- Job: ties two chords of a triangular truss together near the end of each section, so that the section keeps its shape where it is coupled to the next.
- Neighbours: two parallel round chords, 50.8 mm outside diameter with 2 mm walls, in aluminium 6061-T6. Their centres are 240 mm apart. The part stands square to both, with its axis through both centres.
- Load: at its end, the bridge with a laden carriage bears down with 700 N, which two sloping truss faces share. That puts about 400 N along the part, in push or pull.
- Environment: outdoors, in rain and spray.
- Number: 480 a year.

The load is small: 400 N on 75 mm² of tube is under 6 MPa. What matters is a good joint at both ends, so the rung is the chords' own alloy, 6061-T6, and is TIG welded to them. A tube of 17.46 x 1.5 mm has a wall close to the chord's 2 mm, so both sides of the weld heat up alike.

It is sawn from stock and notched at both ends to a radius of 25.45 mm. That is 0.05 mm more than the chord's radius, so the tube sits down all round without a gap to fill. Between the floors of the notches it measures 189.1 mm, which sets the 240 mm between chords.

Once welded, the tube is shut at both ends. A 3 mm hole through one wall at mid-length lets the hot air out, which would otherwise blow through the last of the weld. Left open, the hole lets in rain: on the level rungs of the truss's bottom face it looks up, so the tube can fill, and split in a frost. So once the weld is cold, the hole is closed with a dab of outdoor sealant. The model below shows the rung before it is welded, with the hole open.

The part in FreeCAD (millimetres):

```python
"""Rung."""

import math
import FreeCAD as App
import Part
from FreeCAD import Vector

SIDE = 240  # between chord centres
CHORD_D = 50.8
CHORD_R = CHORD_D / 2
BRACE_D, BRACE_WALL = 17.462, 1.5
NOTCH_R = CHORD_R + 0.05
VENT_D = 3  # closed with sealant once the weld is cold
X = Vector(1, 0, 0)
Y = Vector(0, 1, 0)

run = 0

length = math.hypot(run, SIDE)
start = Vector(-length / 2, 0, 0)
brace = Part.makeCylinder(BRACE_D / 2, length, start, X)
brace = brace.cut(Part.makeCylinder(BRACE_D / 2 - BRACE_WALL, length, start, X))

chord = Vector(run, 0, SIDE).normalize()
for end in (-1, 1):
    base = Vector(end * length / 2, 0, 0) - chord * (SIDE / 2)
    brace = brace.cut(Part.makeCylinder(NOTCH_R, SIDE, base, chord))

# vent through the +Y wall only
brace = brace.cut(Part.makeCylinder(VENT_D / 2, BRACE_D, Vector(0, 0, 0), Y))

result = brace.removeSplitter()
Part.show(result)
```
